A truck lifts a 1,300 kg robot by two fork pockets, one on each side. I need the piece between each pocket and the robot's cast foot.

Datum: the middle of the screw line on the foot's face, x along it, y up. The foot offers M12 threads at x = ±80, y = 0, in a face that is flat from y = −15 to 11. Above it a 24 mm wide buttress, in the same plane, continues to y = 53. The pocket is a steel tube with a 6.35 mm wall, 400 mm long, from y = −22 to 54, and 127 mm deep away from the foot. The same M12 screws pass through its near wall.

Each pocket carries half the weight, doubled by jolts. It stays on the robot outdoors and in wet halls. Yearly need: 800.

The fork's lift acts about 79 mm out from the foot: 6.4 kN × 0.079 = 0.5 kN m. The top of the pocket heels on the buttress, 53 mm above the screws, so each screw pulls with about 4.8 kN. That bends the joint across the narrow buttress with a lever of 68 mm.

The pocket's own 6.35 mm wall would see over 600 MPa. A 15.88 mm bar, 76.2 mm high, sees about 100 MPa, or 200 with jolts, and S355 bears that.

Flat bar comes in this section, so the piece is only sawn to 260 mm and drilled 13.5 mm at ±80. It is as high as the pocket, which lets the two be welded along both long edges, and S355 suits that weld. Paint protects the pair.

The part in CadQuery (millimetres):

```python
"""Fork flange."""

import cadquery as cq

CLEAR = {3: 3.4, 4: 4.5, 5: 5.5, 6: 6.6, 8: 9, 10: 11, 12: 13.5, 16: 17.5, 20: 22, 24: 25}

FORK_SCREWS = [(-80, 0), (80, 0)]
FORK_BOX = (127, 76.2)
FORK_FLANGE = (260, 15.88)

FORK_DROP = 16  # of the screws below the pocket's middle

result = (
    cq.Workplane("XY")
    .center(0, FORK_DROP)
    .rect(FORK_FLANGE[0], FORK_BOX[1])
    .extrude(FORK_FLANGE[1])
    .workplane(offset=FORK_FLANGE[1], origin=(0, 0, 0))
    .pushPoints(FORK_SCREWS)
    .hole(CLEAR[12])
)
```
